Back wall of a robot's trunk frame, two a year. It braces the side frames and carries electronics.
- Datum: centre line and the top of the side frames; heights are below it.
- Side frames: 208 mm apart, M3 screws at 15, 100 and 180, in the middle of the panel's thickness.
- Neck deck: rests 12 above the datum, 88 wide, M3 screws 20 either side.
- Collar: M3 screws at datum height, 51 either side.
- Computer, inside, 0.65 kg: M3 at 70 either side, 168 down.
- Power board, outside: M3 at 60 either side, 100 and 196 down.
- A stop button's body, 21 across, reaches through on the centre line, 58 down. Cables pass there too.
- A battery drawer slides out below; its top is 240 down.
- Load: the 1.5 kg head, and shoulder drives of 40 N m on the frames.

This is a flat wall with holes, so it is cut by laser from 6061 plate; small holes and threads follow in a jig. The thickness is 6 mm because the frames, deck and collar screw into its edges, and an M3 thread there keeps 1.5 mm on either side.

The panel fills the 208 mm between the frames and ends 228 mm down, 12 mm above the drawer. Its middle rises 12 mm to carry the neck deck directly.

The upper window, 172 x 68 mm, takes the stop button's body and lets the cables through. Below it a large middle window and two narrow side ones take out weight. What remains is a frame with two uprights, each 22 mm wide, and these carry the computer's and the lower power board screws. The board's upper screws sit in the 16 mm bar under the top window. Material thus stays where something is fixed, and round the rim, where it braces the frames.

CAD program (build123d, mm):

```python
"""Rear panel. x = 0 is the centre line; y is the height above the floor, and the top of the side frames lies at y = 1340."""

import math
from functools import cache
from build123d import *

BOTH = (-1, 1)
WORM_CASE_HALF = 21
LID_FLANGE = 5
PITCH_X = 78
FRAME_X = PITCH_X + WORM_CASE_HALF + LID_FLANGE
FRAME_TOP = 1340
PANEL_T, PANEL_Y, SIDE_WINDOW = 6, 72, (74, 91)
REAR_PANEL_SCREWS = (1160, 1240, 1325)
COLLAR_SCREW_X = 51
DECK, DECK_HALF = (1352, 1362), 44
DECK_SCREWS = [(s * 20, t * (PANEL_Y + PANEL_T / 2)) for s in BOTH for t in BOTH]
COMPUTER, COMPUTER_Z = (130, 110, 38), 1172
POWER_HOLES = (60, 48)
POWER_Z = 1192
X, Y, Z = Vector(1, 0, 0), Vector(0, 1, 0), Vector(0, 0, 1)
UNDER = (Align.CENTER, Align.CENTER, Align.MAX)


def frame(origin, x, y):
    return Location(Plane(origin, x_dir=x, z_dir=Vector(x).cross(Vector(y))))


def seats(way, *points):
    """Places for holes and their screws: z points out of the work."""
    return [Location(Plane(p, x_dir=Y if abs(Vector(way).X) > 0.99 else X - Vector(way) * Vector(way).X, z_dir=way)) for p in points]


def drill(places, d, depth):
    with Locations(*places):
        Cylinder(d / 2, depth, align=UNDER, mode=Mode.SUBTRACT)


def outline(points, plane=Plane.XY):
    """A face from corners (u, v) or (u, v, radius)."""
    corners, ends = [Vector(p[0], p[1]) for p in points], []
    for k, p in enumerate(points):
        here = corners[k]
        back, on = (corners[k - 1] - here).normalized(), (corners[(k + 1) % len(points)] - here).normalized()
        cut = p[2] / math.tan(math.radians(back.get_angle(on)) / 2) if len(p) > 2 else 0
        ends.append((here + back * cut, -back, here + on * cut))
    return joined(ends, plane)


def joined(ends, plane):
    edges = []
    for (start, way, end), after in zip(ends, ends[1:] + ends[:1]):
        if (end - start).length > 1e-6:
            edges.append(Edge.make_tangent_arc(start, way, end))
        if (after[0] - end).length > 1e-6:
            edges.append(Edge.make_line(end, after[0]))
    return plane * Face(Wire(edges))


def mirrored(half):
    """Corners of the +u half, from the bottom up, with those of the other half."""
    return [*half, *[(-p[0], *p[1:]) for p in reversed(half) if p[0]]]


def oblong(u, v, radius):
    return [(u[0], v[0], radius), (u[1], v[0], radius), (u[1], v[1], radius), (u[0], v[1], radius)]


def slab(face, way, amount, mode=Mode.ADD):
    extrude(face, amount, dir=way, mode=mode)


def flat(points, z, way=Z):
    return seats(way, *[(x, y, z) for x, y in points])


def side_seats(half, spots):
    """Holes (y, z) in both side faces of a cross piece."""
    return [p for s in BOTH for p in seats(s * X, *[(s * half, y, z) for y, z in spots])]


def flange_seats(size, z):
    return flat([(s * (size[0] / 2 + 5), 0) for s in BOTH], z)


def inside_panel(way, x, z):
    """On the inner face of the front (-1) or rear (1) panel."""
    return frame((x, way * PANEL_Y, z), way * X, Z)


def power_seats(z):
    return [frame((0, PANEL_Y + PANEL_T, POWER_Z), -X, Z) * p for p in flat([(s * POWER_HOLES[0], t * POWER_HOLES[1]) for s in BOTH for t in BOTH], z)]


COMPUTER_PLACE = inside_panel(1, 0, COMPUTER_Z)


def panel(bottom, screws):
    """A wall between the side frames, lying in x, y as it stands in x, z; the neck deck stands on its middle."""
    slab(outline(mirrored([(FRAME_X, bottom), (FRAME_X, FRAME_TOP), (DECK_HALF, FRAME_TOP), (DECK_HALF, DECK[0])])), Z, PANEL_T)
    drill(side_seats(FRAME_X, [(z, PANEL_T / 2) for z in screws]), 3, 11)
    drill(seats(Y, *[(s * x, z, PANEL_T / 2) for s in BOTH for x, z in ((DECK_SCREWS[0][0], DECK[0]), (COLLAR_SCREW_X, FRAME_TOP))]), 3, 11)


def side_windows(*heights):
    for s in BOTH:
        for span in heights:
            slab(outline(oblong([s * x for x in SIDE_WINDOW], span, 8)), Z, PANEL_T, Mode.SUBTRACT)


def panel_taps(places):
    drill(flat([(p.position.X, p.position.Z) for p in places], PANEL_T), 3, PANEL_T)


@cache
def make_rear_panel():
    with BuildPart() as plate:
        panel(1112, REAR_PANEL_SCREWS)
        panel_taps([COMPUTER_PLACE * p for p in flange_seats(COMPUTER, 0)] + power_seats(0))
        slab(outline(oblong((-86, 86), (1248, 1316), 14)), Z, PANEL_T, Mode.SUBTRACT)
        slab(outline(oblong((-52, 52), (1126, 1232), 10)), Z, PANEL_T, Mode.SUBTRACT)
        side_windows((1126, 1232))
    return plate.part


result = make_rear_panel()
```
